The shaft links an outer-rotor motor to its first planetary stage, with 0.75 N m at peak and up to 2,080 rpm. Zero is the rear face of the rear bearing. Two 5 × 9 × 3 mm bearings lie at 0 to 3 and 4 to 7 mm; a wave washer and a 5 mm DIN 471 circlip behind them set the preload, so an inner ring must slide. The rotor's aluminium hub, 5.1 mm bore, sits from 7.3 to 11.8 mm and bears on the front inner ring through a 0.3 mm shim. Three planets of 45 teeth, module 0.4, 20°, shift -0.3, turn 12 mm off the axis from 12.15 to 16.15 mm, and another shaft begins at 16.7 mm. A magnet holder with a 5.02 mm bore is glued to the rear end from -3.1 to -1.4 mm. Through the axis runs a 1.97 mm rod, carried at the rear by a 3.5 × 3 mm bush. Make 3,000 a year.

The planets leave a sun of 2 × 12 / 0.4 - 45 = 15 teeth, too small to mount on a shaft that is itself hollow. So I cut the sun on the shaft's end, from 16MnCr5, turned, hobbed and case hardened.

The sun has a shift of +0.3, which brings its root to 5.24 mm. The hob then runs out over the 5.18 mm hub seat; without the shift the root would be 5.0 mm and the hob would cut into it. The seat is knurled to grip the aluminium hub, which stops against the sun. Torsion there is about 29 MPa.

The journal is ground to 4.99 mm, so the bearing's inner ring can slide under preload. A 2.4 mm bore clears the rod and widens to 3.5 mm for the bush. The circlip's groove leaves 0.65 mm of wall over it, at an end that carries no drive torque.

The part in build123d (millimetres):

```python
"""Rotor shaft. The input sun is cut on its end. The hub's seat is knurled, and drawn plain.

z = 0 is the shaft's rear end, 3.1 mm behind the rear face of the rear bearing."""

import math
from build123d import *

CLAMP = 0.15  # gap between two parts of the housing
COVER_H, PLATE_H, BARREL_H, CAP_H = 6.5, 5, 35 - CLAMP, 8.2
SEAM = 0.15
EDGE = 0.2
KNURL = 0.08
SLIDE = 0.01  # f6: a journal is so much under a ball bearing's bore that must slide on it
CAP_LIP = 1.2
MAIN_BEARING = (35, 46, 5)  # crossed rollers: bore, outside, width
SHOULDER_H = 1.2
BACK_PLATE_T = 3
PRESSURE_ANGLE = 20
IN_MODULE = 0.4
IN_SUN = 15
IN_SHIFT = 0.3
IN_FACE = 4
OUT_FACE = 7.5
WASHER, END_PLAY = (4.05, 8, 0.5), 0.1  # DIN 988
CARRIER_T = 2.4
CARRIER_GAP = 0.4
SUN_BORE = 2.4
LAMINATION_T = 0.35
LAMINATIONS = 28
END_TURN = 1.5
MAGNET_L = 10
HUB_BOSS_FOOT = 0.6
HUB_BORE = 5.1
ROTOR_BEARING = (5, 9, 3)
ROTOR_SPAN = 4
SHIM_T = 0.3
WAVE_H = 0.6
CIRCLIP_T = 0.6
GROOVE_D = 4.8
GROOVE_W = 0.7
GUIDE_BUSH, GUIDE_SUNK = (2, 3.5, 3), 0.5  # in the shaft's rear end; it carries the rod
ROTOR_HOLDER_SOCKET = 1.7
IN_SUN_D = IN_MODULE * (IN_SUN + 2 + 2 * IN_SHIFT)
WASHER_T = WASHER[2]
IN_BAY_H, OUT_BAY_H = IN_FACE + WASHER_T + END_PLAY, OUT_FACE + 2 * WASHER_T + END_PLAY
STACK = LAMINATIONS * LAMINATION_T
PLATE_Z = COVER_H
BARREL_Z = PLATE_Z + PLATE_H
CAP_Z = BARREL_Z + BARREL_H + CLAMP
RETAINER_Z = CAP_Z + CAP_H - CAP_LIP
MAIN_BEARING_Z = RETAINER_Z - MAIN_BEARING[2]
FLANGE_Z = MAIN_BEARING_Z - SHOULDER_H - OUT_BAY_H
BACK_PLATE_Z = FLANGE_Z - BACK_PLATE_T
CARRIER_Z = BACK_PLATE_Z - CARRIER_GAP - CARRIER_T
IN_BAY_Z = CARRIER_Z - IN_BAY_H
HUB_TOP = IN_BAY_Z - 0.3
STATOR_Z = BARREL_Z + END_TURN
IRON_Z = STATOR_Z + (STACK - MAGNET_L) / 2
HUB_Z = IRON_Z + MAGNET_L
HUB_H = HUB_TOP - HUB_Z
UPPER_BEARING_Z = HUB_Z + HUB_BOSS_FOOT - SHIM_T - ROTOR_BEARING[2]
LOWER_BEARING_Z = UPPER_BEARING_Z - ROTOR_SPAN
CIRCLIP_Z = LOWER_BEARING_Z - WAVE_H - CIRCLIP_T
SHAFT_Z = CIRCLIP_Z - 0.2 - ROTOR_HOLDER_SOCKET
GUIDE_DEPTH, ROTOR_JOURNAL = GUIDE_SUNK + GUIDE_BUSH[2], ROTOR_BEARING[0] - SLIDE
SHAFT_L, SHAFT_SEAT, SHAFT_SUN = CARRIER_Z - 0.3 - SHAFT_Z, HUB_Z + HUB_BOSS_FOOT - SHAFT_Z, HUB_Z + HUB_H - SHAFT_Z
ROTOR_SHAFT = ([(ROTOR_JOURNAL, 0, EDGE), (ROTOR_JOURNAL, SHAFT_SEAT + 0.1), (HUB_BORE + KNURL, SHAFT_SEAT + 0.4), (HUB_BORE + KNURL, SHAFT_SUN),
                (IN_SUN_D, SHAFT_SUN), (IN_SUN_D, SHAFT_L, EDGE)],
               [(GUIDE_BUSH[1], 0, SEAM), (GUIDE_BUSH[1], GUIDE_DEPTH), (SUN_BORE, GUIDE_DEPTH), (SUN_BORE, SHAFT_L)])


def polar(radius, angle):
    return radius * math.cos(math.radians(angle)), radius * math.sin(math.radians(angle))


def contours(outside, inside):
    """The outside and the inside of a turned shape as (radius, height), with the chamfers drawn out."""
    corners = [*outside, *inside[::-1]]
    points = [Vector(c[0] / 2, c[1]) for c in corners]
    drawn = []
    for k, (corner, p) in enumerate(zip(corners, points)):
        beside = (points[k - 1], points[(k + 1) % len(points)])
        drawn.append([p + (q - p).normalized() * corner[2] for q in beside] if len(corner) > 2 else [p])
    outer, inner = ([(p.X, p.Y) for some in part for p in some] for part in (drawn[:len(outside)], drawn[len(outside):]))
    return outer, inner[::-1]


def section(outside, inside):
    outer, inner = contours(outside, inside)
    with BuildSketch(Plane.XZ) as half:
        Polygon(*outer, *inner[::-1], align=None)
    return half.sketch


def flank(module, teeth, shift, backlash, root, tip, steps=4):
    """One flank of the tooth that stands on +x, from root to tip, as (radius, degrees)."""
    alpha = math.radians(PRESSURE_ANGLE)
    base = module * teeth / 2 * math.cos(alpha)
    half = (math.pi / 2 + 2 * shift * math.tan(alpha) - backlash / module) / teeth + math.tan(alpha) - alpha
    first, last = (math.sqrt(max((r / base) ** 2 - 1, 0)) for r in (root, tip))
    rolls = [first + (last - first) * k / steps for k in range(steps + 1)]
    return [(base * math.hypot(1, t), math.degrees(half - t + math.atan(t))) for t in rolls]


def toothed(module, teeth, shift=0, backlash=0, dedendum=1.25, addendum=1.1):
    """The outline of a spur gear; the turned blank trims its tips."""
    root, tip = module * (teeth / 2 + shift - dedendum), module * (teeth / 2 + shift + addendum)
    side = flank(module, teeth, shift, backlash, root, tip)
    (foot, wide), (_, narrow), step = side[0], side[-1], 360 / teeth
    edges = []
    for at in (k * step for k in range(teeth)):
        for way in (-1, 1):
            edges.append(Edge.make_spline([polar(r, at + way * a) for r, a in side]))
            if foot > root + 0.001:
                edges.append(Edge.make_line(polar(root, at + way * wide), polar(foot, at + way * wide)))
        edges.append(Edge.make_line(polar(tip, at - narrow), polar(tip, at + narrow)))
        edges.append(Edge.make_line(polar(root, at + wide), polar(root, at + step - wide)))
    return Face(Wire(edges))


with BuildPart() as shaft:
    revolve(section(*ROTOR_SHAFT), Axis.Z)
    extrude(toothed(IN_MODULE, IN_SUN, IN_SHIFT), SHAFT_L, dir=(0, 0, 1), mode=Mode.INTERSECT)
    with BuildSketch(Plane.XY.offset(CIRCLIP_Z - SHAFT_Z)):
        Circle(IN_SUN_D / 2)
        Circle(GROOVE_D / 2, mode=Mode.SUBTRACT)
    extrude(amount=GROOVE_W, mode=Mode.SUBTRACT)

result = shaft.part
```
